- Metal-sealed top port (CF250, ISO 3669) of a high-vacuum chamber; 40 a year.
- Datum: the bolting face and its axis. Outside 305 mm, 26 mm thick.
- An identical seat on the mate squeezes a copper gasket, 273 mm outside, 254 mm inside and 2 mm thick, until the faces touch. The sealing line is at 267.5 mm diameter. A wall of 273.1 mm centres the gasket.
- 32 M8 bolts on a 284 mm circle, straddling the axes, tightened to about 21 N m.
- The chamber tube enters from the back: bore 248 mm, its end cut to 253 ±0.05 mm for 5.5 mm, then raw tube of 254 ±0.4 mm. It is joined gas-tight from the bore.
- Carries a 100 kg instrument plus 5.7 kN from the atmosphere, and is baked at 150 °C.
- Test helium must reach the gasket's rim, and a stuck gasket must be removable with a pick.

Copper has to yield and the seat must not, so this is a 304L ring with a turned knife edge. The tip lies 0.65 mm below the face. Half the gasket is 1 mm, so each edge bites 0.35 mm when the faces meet, and the sunk tip is guarded in handling. Its 20 degree flank pushes the copper out against the 273.1 mm wall.

Welding could shift a tip held to 0.03 mm, so I leave stock and turn the face, wall and edge afterwards.

The tube stops 13 mm behind the face, well away from the seat. A 253.2 mm socket, 5 mm deep, centres its cut end, and a 255.5 mm mouth behind clears raw tube of up to 254.4 mm.

Two radial grooves, 2.5 mm wide and 1.4 mm deep, pass 0.4 mm under the tightened gasket for helium or a pick. They run between bolt holes and stop 1.5 mm short of the knife edge.

The part in CadQuery (millimetres):

```python
"""CF flange."""

from math import isclose, radians, tan
import cadquery as cq

EDGE_BREAK = 0.5
TUBE_D = 254
WALL = 3
BORE_D = TUBE_D - 2 * WALL
SPIGOT_D = TUBE_D - 1  # the tube's end is cut round to this
SOCKET_D, SOCKET_DEPTH = SPIGOT_D + 0.2, 5  # centres the flange on the tube's cut end
CF_D, CF_T = 305, 26
BOLT_CIRCLE, BOLT_HOLE_D, BOLTS = 284, 8.4, 32
FIRST_BOLT = 180 / BOLTS  # the holes straddle the axes
HOLE_BREAK = 0.3
GASKET_D, FLOOR_DEPTH = 273.1, 1.2  # recess for the copper gasket
KNIFE_D, KNIFE_DEPTH, KNIFE_ANGLE = 267.5, 0.65, 20
KNIFE_LAND, SEAT_CORNER_R = 0.1, 0.2  # the tip's depth is gauged on its land
KNIFE_IN_D, KNIFE_OUT_D = KNIFE_D - KNIFE_LAND, KNIFE_D + KNIFE_LAND
FLANK_DEPTH = KNIFE_DEPTH + (GASKET_D - KNIFE_OUT_D) / 2 * tan(radians(KNIFE_ANGLE))
LEAK_W, LEAK_DEPTH = 2.5, 1.4  # two grooves lead test helium, or a pick, under the tightened gasket
LINE_W, LINE_DEPTH = 0.7, 0.5  # round the rim
CF_SHOULDER = 13  # face to tube end
MOUTH_D, MOUTH_DEPTH = TUBE_D + 1.5, CF_T - CF_SHOULDER - SOCKET_DEPTH  # clears the uncut tube behind the socket
CF_SOCKET = [(MOUTH_D, MOUTH_DEPTH), (SOCKET_D, MOUTH_DEPTH + SOCKET_DEPTH)]
KNIFE_EDGE = [(GASKET_D / 2, 0), (GASKET_D / 2, -FLANK_DEPTH), (KNIFE_OUT_D / 2, -KNIFE_DEPTH),
              (KNIFE_IN_D / 2, -KNIFE_DEPTH), (KNIFE_IN_D / 2, -FLOOR_DEPTH), (BORE_D / 2, -FLOOR_DEPTH)]


def circles(flange, diameter):
    """The circular edges of that size, from the back to the face."""
    return (
        flange.edges("%CIRCLE")
        .filter(lambda e: isclose(2 * e.radius(), diameter))
        .sort(lambda e: e.Center().z)
    )


def weld_ring(diameter, thickness, *counterbores):
    """A flange with its face on z = 0, and counterbores (diameter, depth) for the tube in its back."""
    ring = cq.Workplane("XY").circle(diameter / 2).extrude(-thickness).edges("%CIRCLE").chamfer(EDGE_BREAK)
    for d, depth in counterbores:
        ring = ring.faces("<Z").workplane().cboreHole(BORE_D, d, depth)
        ring = circles(ring, d)[0].chamfer(EDGE_BREAK)
    return ring


section = (
    cq.Sketch()
    .polygon([(BORE_D / 2, 0), *KNIFE_EDGE[::-1], (BORE_D / 2, 0)])
    .vertices("<Y")
    .fillet(SEAT_CORNER_R)
    .reset()
    .push([(CF_D / 2, -CF_T / 2)])
    .rect(2 * LINE_DEPTH, LINE_W)
    .reset()
)

flange = weld_ring(CF_D, CF_T, *CF_SOCKET)
flange = flange.cut(cq.Workplane("XZ").placeSketch(section).revolve(360, (0, 0, 0), (0, 1, 0)))
flange = circles(flange, BORE_D)[-1].chamfer(EDGE_BREAK)

flange = (
    flange.faces(">Z")
    .workplane()
    .polarArray(BOLT_CIRCLE / 2, FIRST_BOLT, 360, BOLTS)
    .hole(BOLT_HOLE_D)
)
flange = circles(flange, BOLT_HOLE_D).chamfer(HOLE_BREAK)

leaks = (
    cq.Workplane("XY")
    .polarArray((GASKET_D + CF_D) / 4, 0, 360, 2)
    .slot2D((CF_D - GASKET_D) / 2 + LEAK_W, LEAK_W)
    .extrude(-LEAK_DEPTH)
)

result = flange.cut(leaks)
```
